Twelve of these a year hold the output bearing of an exoskeleton's sideways shoulder joint in its housing and give the joint its end stops. The bearing's outer ring, 33.2 to 41 mm across, stands 0.1 mm out of a 52 mm housing nose with six M2.5 threads on a 47 mm circle, the first at 30 degrees; a 31 mm boss turns inside, the output's web lies 4.5 mm in front of the bearing's face, and its skirt turns at a radius of 34.5 mm. A tooth on the skirt, 7 mm wide, reaches in to 31 mm with flat flanks from 32 mm outward; seen from the motor and measured from the housing's foot, its centre works between 35 and 120 degrees on the left arm, mirrored on the right, and must be stopped 2 degrees beyond each end against 34 N m.

One flat ring can do both jobs, since the tooth passes right beside the bearing. It is 2.5 mm thick with a 35 mm bore, so it presses on the outer bearing ring and clears the turning boss by 2 mm. Button heads 1.4 mm high then leave 0.6 mm to the web.

The stop is a lug that fills the arc the tooth must not enter, out to a radius of 34.2 mm. Its ends are set back 3.5 mm, half the tooth's width, so the flanks meet flat at 33 and 122 degrees. At a radius of 33 mm the peak torque makes 34 / 0.033 = 1.03 kN. The lug's flat ends 33.7 mm out, where its 0.3 mm corner begins. On 1.7 x 2.5 mm of contact that is 242 MPa, which 7075-T6 carries; impact is still to be tested.

The ring is milled from plate and faced on both sides. With plain faces and through holes it can be turned over, so one piece serves both arms.

The part in build123d (millimetres):

```python
"""Abduction clamp ring."""

import math
from collections import namedtuple
from build123d import *

BEAM_RISE = 13  # the shoulder beam climbs toward the back
Arm = namedtuple("Arm", "abduction flexion rotation elbow forearm wrist deviation")
TRAVEL = Arm((-30, 55), (-50, 170), (-90, 90), (0, 140), (-80, 90), (-60, 60), (-30, 20))
Gear = namedtuple("Gear", "d width pcd screws length teeth boss bolts proud hub shaft")
SIZE_17 = Gear(60, 6.5, 54, 12, 32.5, 43.18, 27.2, 19, 4.6, 18.8, 8)
Drum = namedtuple("Drum", "name body motor cover lug_z gear stack rated peak")  # stack: the stator's length; torques in N m
SHOULDER = Drum("Shoulder", 74, 68, 84, 16, SIZE_17, 14, 24, 34)
EYE_WALL = 2.5
NOSE_D, CLAMP_ID, CLAMP_T, CLAMP_PCD = 52, 35, 2.5, 47  # the housing's nose round the bearing, and the clamp ring
STOP_TOOTH, STOP_ROOM = 7, 2  # a tooth in each eye meets a lug on its clamp ring, this many degrees past the range
EYE_AT_REST = {"abduction": -90, "flexion": -90 - BEAM_RISE, "elbow": 180}  # where the eye's own lug points on the hanging left arm, from the housing's foot; its stop tooth lies opposite
PITCH = {1.6: 0.35, 2: 0.4, 2.5: 0.45, 3: 0.5, 4: 0.7, 5: 0.8, 6: 1, 8: 1.25}  # ISO coarse threads
CLEAR = {1.6: 1.8, 2: 2.4, 2.5: 2.9, 3: 3.4, 4: 4.5, 5: 5.5, 6: 6.6, 8: 9}
Z = Vector(0, 0, 1)
HERE = Location()
CUT = Mode.SUBTRACT


def polar(r, angle, *z):
    return (r * math.cos(math.radians(angle)), r * math.sin(math.radians(angle)), *z)


def circle_of(pcd, z, count=6, start=30):
    return [polar(pcd / 2, start + 360 * k / count, z) for k in range(count)]


def facing(origin, z_dir):
    return Plane(Vector(origin), z_dir=Vector(z_dir)).location


def chamfered(profile):
    """A turned profile of (r, z) points; a third number breaks that corner."""
    out = []
    for before, p, after in zip([profile[-1], *profile], profile, [*profile[1:], profile[0]]):
        steps = [(q, p[2] / math.dist(p[:2], q[:2])) for q in (before, after)] if len(p) > 2 else [(p, 0)]
        out += [(p[0] + (q[0] - p[0]) * t, p[1] + (q[1] - p[1]) * t) for q, t in steps]
    return out


def outline(points):
    """A polygon; a third number rounds that corner."""
    with BuildSketch() as shape:
        Polygon(*[p[:2] for p in points], align=None)
        for p in points:
            if len(p) > 2 and p[2]:
                fillet(shape.vertices().sort_by_distance((*p[:2], 0))[0], p[2])
    return shape.sketch


def sector(r0, r1, a0, a1, corner=0, web=0):
    """Part of a ring, less half a web along each side."""
    ends = [(r, a + way * math.degrees(math.asin(web / 2 / r))) for r in (r0, r1) for a, way in ((a0, 1), (a1, -1))]
    a, b, c, d = [polar(*e) for e in ends]
    with BuildSketch() as shape:
        with BuildLine():
            ThreePointArc(a, polar(r0, (a0 + a1) / 2), b)
            Line(b, d)
            ThreePointArc(d, polar(r1, (a0 + a1) / 2), c)
            Line(c, a)
        make_face()
        if corner:
            fillet(shape.vertices(), corner)
    return shape.sketch


def turned(profile, at=HERE, mode=Mode.ADD):
    revolve(at * Plane.XZ.location * outline(chamfered(profile)), Axis(at.position, Plane(at).z_dir), mode=mode)


Drilling = namedtuple("Drilling", "kind d at along depth")


def holes(kind, d, spots, along, depth):
    """kind: drill, ream or thread go through; flat is a counterbore, sink a blind drilling, tap a blind thread, dowel a blind reamed hole."""
    return [Drilling(kind, d, Vector(spot), along, depth) for spot in spots]


def drilled(piece, *groups):
    """Cuts the holes. The piece keeps their list, and its shape before them."""
    every, tools, undrilled = [hole for group in groups for hole in group], [], piece.part
    for kind, d, at, along, depth in every:
        r, tip = d / 2, [(0, depth)]
        if kind == "sink":
            tip = [(0, depth + 0.364 * r)]
        if kind == "dowel":
            tip = [(r - 0.1, depth), (r - 0.1, depth + 0.6), (0, depth + 0.6 + 0.364 * (r - 0.1))]
        if kind == "tap":
            core, deep = (d - PITCH[d]) / 2, depth + 2 * PITCH[d]
            tip = [(core, depth), (core, deep), (0, deep + 0.364 * core)]
        with BuildPart() as tool:
            turned([(0, 0), (r, 0), (r, depth), *tip], facing(at, along))
        tools.append(tool.part)
    add(tools, mode=CUT)
    part = piece.part
    part.holes, part.undrilled = every, undrilled
    return part


def clamp_ring_holes():
    return holes("drill", CLEAR[2.5], circle_of(CLAMP_PCD, CLAMP_T / 2), -Z, CLAMP_T)


def make_clamp_ring(drum, joint):
    """Its lug fills the arc that the tooth of the eye, the joint's output, must not enter. It is turned over for the right arm.
    Z = 0 is the middle of its thickness; on the left arm X points to the housing's foot and Z to the motor."""
    lo, hi = getattr(TRAVEL, joint)
    middle, half = EYE_AT_REST[joint] - (lo + hi) / 2, 180 - (hi - lo) / 2 - STOP_ROOM
    with BuildPart() as ring:
        with BuildSketch() as plan:
            Circle(NOSE_D / 2)
            add(sector(NOSE_D / 2 - 2, drum.body / 2 - EYE_WALL - 0.3, middle - half, middle + half, 0.3, STOP_TOOTH))
            fillet([v for v in plan.vertices() if abs(Vector(v).length - NOSE_D / 2) < 0.01 and abs(v.Y) > 0.01], 1.6)
            Circle(CLAMP_ID / 2, mode=CUT)
        extrude(amount=CLAMP_T / 2, both=True)
        return drilled(ring, clamp_ring_holes())


result = make_clamp_ring(SHOULDER, 'abduction')
```
